Cold ash is brushed through an opening in a stove's hearth and must land in this pan, which is then carried out. Heights are from the floor of its housing, lengths back from the housing's front plane, widths from the centre line. The housing is 387 mm wide inside, with rails over both sides 54.5 mm up and a rear wall 223 mm back. The ash opening above is 284 x 70 mm, its middle 60 mm back. An iron drawer front meets the pan at the front plane, with M4 threads 27 mm up at 0 and ±120 mm. At the rear a sprung leaf slopes down at 45 degrees and should bear on the pan's rim, 193.5 mm back and 53.5 mm up. The load is about 2 kg of ash, perhaps still warm. Production is 2,000 a year.

The pan is an open tray for a light load, so folded steel sheet is enough: 1.5 mm DC01, laser cut, folded, spot welded and painted.

It is 384 mm wide, which leaves 1.5 mm to each housing wall, and 53.5 mm high, 1 mm under the rails. It runs 195 mm back, so the inner edge of its rear wall meets the leaf at 193.5 mm. That covers the ash opening with room on every side and holds about 3.8 litres.

The floor and all four walls come from one blank. The end walls carry flaps 16 mm long that fold round inside the side walls and are spot welded there. The outside stays smooth for sliding, and the small corner reliefs are welded shut against ash. Three 4.5 mm holes in the front wall take the screws into the drawer front.

The model, in CadQuery:

```python
"""Ash pan, drawn in its place in the stove.

The origin is on the room's floor under the middle of the stove, with Z up and Y to the rear:
the housing's floor is at Z 114.5 and its front plane at Y -149.
"""

import cadquery as cq

SIDES = (-1, 1)
CLEAR = {4: 4.5, 5: 5.5, 6: 6.6, 8: 9}
HEARTH_Y = 149
SHEET, BEND_R, CORNER_GAP = 1.5, 1.5, 0.2
BOX_Z = 113
BOX_Y0 = -HEARTH_Y
MOUTH_Z = 169
RAIL_PLAY = 1
PAN_X, PAN_Z0, PAN_Z1, PAN_Y1, PAN_LAP = 192, BOX_Z + SHEET, MOUTH_Z - RAIL_PLAY, 46, 16
LAP_X = PAN_X - SHEET - CORNER_GAP
PAN_SCREWS = [(x, 141.5) for x in (-120, 0, 120)]
BEND = BEND_R + SHEET


def strip(plane, width, height):
    """The section of a sheet folded to a U, its outer base centred on the plane's origin."""
    w = width / 2
    return (
        plane.moveTo(-w, height)
        .lineTo(-w, BEND)
        .tangentArcPoint((BEND, -BEND))
        .lineTo(w - BEND, 0)
        .tangentArcPoint((BEND, BEND))
        .lineTo(w, height)
        .lineTo(w - SHEET, height)
        .lineTo(w - SHEET, BEND)
        .tangentArcPoint((-BEND_R, -BEND_R))
        .lineTo(-w + BEND, SHEET)
        .tangentArcPoint((-BEND_R, BEND_R))
        .lineTo(-w + SHEET, height)
        .close()
    )


z0 = PAN_Z0 + BEND + SHEET
length, height = PAN_Y1 - BOX_Y0, PAN_Z1 - PAN_Z0
mid_y = (BOX_Y0 + PAN_Y1) / 2

# the spot welds of its four laps and the welds that shut their reliefs are left off
across = cq.Workplane("XZ", origin=(0, PAN_Y1 - BEND, PAN_Z0))
along = cq.Workplane("YZ", origin=(0, mid_y, PAN_Z0))
pan = strip(across, 2 * PAN_X, height).extrude(length - 2 * BEND)
pan = pan.union(strip(along, length, height).extrude(LAP_X - BEND - SHEET, both=True))

for i, y in zip(SIDES, (PAN_Y1, BOX_Y0)):
    side = (
        cq.Workplane("XY", origin=(i * (PAN_X - SHEET / 2), mid_y, z0))
        .rect(SHEET, length)
        .extrude(PAN_Z1 - z0)
    )
    level = cq.Workplane(cq.Plane(origin=(0, y, z0), xDir=(i, 0, 0), normal=(0, 0, 1)))
    end = strip(level, 2 * LAP_X, PAN_LAP).extrude(PAN_Z1 - z0)
    pan = pan.union(side).union(end)

screws = (
    cq.Workplane("XZ", origin=(0, BOX_Y0 - 1, 0))
    .pushPoints(PAN_SCREWS)
    .circle(CLEAR[4] / 2)
    .extrude(-(SHEET + 1))
)
pan = pan.cut(screws)

result = pan
```
